A sealed, wall-hung solar inverter has one fan inside, which blows its air down over the power electronics. This part holds that fan.
- Fan: 80 x 80 x 25 mm, 105 g, axis vertical, inlet face up. Its bore is 77 mm, with four 4.5 mm holes on a 71.5 mm square.
- The axis stands 48 mm in front of the housing's back wall.
- Two M4 studs project 8 mm from that wall, 52 mm to each side of the axis and 15 mm below the inlet face.
- The roof is 17.5 mm above the inlet face. Other parts begin 105 mm in front of the wall.
- Fan and holder go in together through a front opening, whose upper edge lies 6 mm below the inlet face. The studs' nuts are tightened through it.
- Dry air, -25 to 60 °C.
- 20,000 a year.

The fan hangs under a shelf, and the shelf's rear edge is bent down into a leg for the two studs. The leg has to point down, because the nuts must be reached below the opening's upper edge.

The shelf reaches 91 mm from the wall, 3 mm past the fan's frame. Its 76 mm hole leaves almost the whole 77 mm bore open. At 120 mm wide, the leg has 8 mm outside each stud's axis, and the nuts stand beside the fan, not behind it.

The load is small: 1 N at 47 mm gives about 48 N mm, and 120 x 1.5² / 6 is 45 mm³, so the bend sees about 1 MPa. Aluminium 5052 of 1.5 mm is ample, and in dry air it needs no paint.

At 20,000 a year a die pays: it pierces all holes and blanks the outline in one stroke, and a brake makes the single bend. The stud holes are 5 mm, which gives the M4 studs some play.

CAD program (FreeCAD, mm):

```python
"""Fan bracket.

x runs from the fan's axis to the right, y toward the back wall and z up.
The wall's inner face lies at y = 160, the fan's inlet face at z = 635.
"""

import math

import FreeCAD as App
import Part
from FreeCAD import Vector

SHEET = 2  # the housing's back wall
LIGHT_SHEET = 1.5  # this bracket
CLEAR = {3: 3.4, 4: 4.5, 5: 5.5, 6: 6.6, 8: 9}
WIDE = {3: 4, 4: 5, 5: 6}  # clearance holes across bends and in long patterns
BACK_Y = 162  # outside of the housing's back wall
INNER_Y = BACK_Y - SHEET
FAN = 80
FAN_HOLES = 71.5
FAN_CORNERS = [(a * FAN_HOLES / 2, b * FAN_HOLES / 2) for a in (-1, 1) for b in (-1, 1)]
INNER_FAN_Y, INNER_FAN_Z = 112, 635
FAN_BRACKET_W, FAN_BRACKET_H, FAN_THROAT = 120, 23, 76
FAN_BRACKET_STUDS = [(s * 52, INNER_FAN_Z - 15) for s in (-1, 1)]


def turned(a, b, turn=0):
    cos, sin = math.cos(math.radians(turn)), math.sin(math.radians(turn))
    return round(a * cos - b * sin, 6), round(a * sin + b * cos, 6)


def around(origins, places):
    """The places about each origin, whose third number may turn it."""
    return [(x + a, z + b) for x, z, *turn in origins for a, b in (turned(*place, *turn) for place in places)]


def folded(line, thickness):
    """The section of a sheet whose middle follows the line, bent square with an inside radius of one thickness."""
    start, corner, end = [Vector(0, y, z) for y, z in line]
    u = (start - corner).normalize()
    v = (end - corner).normalize()
    middle = 1.5 * thickness
    centre = corner + (u + v) * middle
    sides = []
    for radius in (thickness, 2 * thickness):
        sides.append((
            start + v * (middle - radius),
            centre - v * radius,
            centre - (u + v).normalize() * radius,
            centre - u * radius,
            end + u * (middle - radius),
        ))
    (a, b, c, d, e), (f, g, h, i, j) = sides
    outline = [
        Part.LineSegment(a, b),
        Part.Arc(b, c, d),
        Part.LineSegment(d, e),
        Part.LineSegment(e, j),
        Part.LineSegment(j, i),
        Part.Arc(i, h, g),
        Part.LineSegment(g, f),
        Part.LineSegment(f, a),
    ]
    return Part.Face(Part.Wire([curve.toShape() for curve in outline]))


EAR_R = 6
FAN_BRACKET_LINE = [
    (INNER_Y - LIGHT_SHEET / 2, INNER_FAN_Z - FAN_BRACKET_H),
    (INNER_Y - LIGHT_SHEET / 2, INNER_FAN_Z + LIGHT_SHEET / 2),
    (INNER_FAN_Y - FAN / 2 - 3, INNER_FAN_Z + LIGHT_SHEET / 2),
]
INNER_FAN_SCREWS = around([(0, INNER_FAN_Y)], FAN_CORNERS)

section = folded(FAN_BRACKET_LINE, LIGHT_SHEET)
section.translate(Vector(-FAN_BRACKET_W / 2, 0, 0))
bracket = section.extrude(Vector(FAN_BRACKET_W, 0, 0))

# the only edges as short as the sheet is thick are at the four free corners
corners = [e for e in bracket.Edges if abs(e.Length - LIGHT_SHEET) < 1e-4]
bracket = bracket.makeFillet(EAR_R, corners)

holes = [Part.makeCylinder(FAN_THROAT / 2, LIGHT_SHEET, Vector(0, INNER_FAN_Y, INNER_FAN_Z))]
for x, y in INNER_FAN_SCREWS:
    holes.append(Part.makeCylinder(CLEAR[4] / 2, LIGHT_SHEET, Vector(x, y, INNER_FAN_Z)))
for x, z in FAN_BRACKET_STUDS:
    holes.append(Part.makeCylinder(WIDE[4] / 2, LIGHT_SHEET, Vector(x, INNER_Y, z), Vector(0, -1, 0)))
bracket = bracket.cut(holes)

result = bracket
Part.show(result)
```
